This piece holds the battery down inside the sealed housing of a robotic lawn mower, which owners turn over and put down hard.

- Datum: the tops of two round posts, 7 mm across, 60 mm to each side of the battery's middle. Each has a pilot hole for a 2.9 mm tapping screw with a 5.5 mm head.
- Battery: 300 g, 100 mm long from post to post and 22 mm wide. Its top is 13.5 mm above the posts.
- Two foam pads, 16 x 16 x 3 mm, lie on the battery 38 mm to each side of its middle. They should be squeezed by about a third.
- Load: 30 N upward (10 g), shared by the pads.
- Room: 70 mm to each side of the middle, and 21 mm above the posts, where cables cross.
- Dry inside; 60,000 a year.

The load is small and the place is dry, so a plain strap moulded in PP does the job.

It is an arch with two feet. Its underside lies 15.5 mm above the posts, 2 mm over the battery, which squeezes the 3 mm pads by a third. The strap is 18 mm wide at the feet and 17.4 at the top, enough to cover the pads.

Walls are 2.5 mm throughout. Each pad pushes with 15 N about 14 mm from a leg: 210 Nmm on 18 mm³ is 12 MPa, well under PP's yield of about 30.

The legs stand 0.8 mm clear of the battery at the foot and 0.4 at the top. That taper is also the draft on which the arch leaves its core. The feet end 65 mm from the middle, with a 3.2 mm hole for each screw. The top reaches 18 mm, under the cables.

CAD program (OpenSCAD, mm):

```openscad
// Battery retainer. z from the posts that it stands on.

$fn = 96;
eps = 0.01;

SIDES = [-1, 1];
HOLE_D = 3.2;
TUB_BOTTOM = 75;
TUB_WALL = 3.5;
FLOOR_Z = TUB_BOTTOM + TUB_WALL;
BATTERY = [22, 100, 70];
RETAINER_Y = 60;
RETAINER_Z = 135;
PAD_GAP = 2;

half = BATTERY[1] / 2 + 0.4;
top = FLOOR_Z + BATTERY[2] + PAD_GAP - RETAINER_Z;
wall = 2.5;

// Strap over the battery with a foot at each end, as [y, z]
module section() {
    side = [
        [half, top],
        [half + 0.4, 0],
        [RETAINER_Y + 5, 0],
        [RETAINER_Y + 5, wall],
        [half + wall + 0.4, wall],
        [half + wall, top + wall]
    ];
    polygon(concat(side, [for (i = [len(side) - 1 : -1 : 0]) [-side[i][0], side[i][1]]]));
}

// Width, drafted towards the top, as [x, z]
module plan() {
    polygon([[-9, 0], [9, 0], [8.7, top + wall], [-8.7, top + wall]]);
}

module retainer() {
    difference() {
        intersection() {
            rotate([90, 0, 90])
                linear_extrude(height = 20, center = true)
                    section();
            rotate([90, 0, 0])
                linear_extrude(height = 140, center = true)
                    plan();
        }
        for (side = SIDES)
            translate([0, side * RETAINER_Y, -eps])
                cylinder(d = HOLE_D, h = wall + 2 * eps);
    }
}

retainer();
```
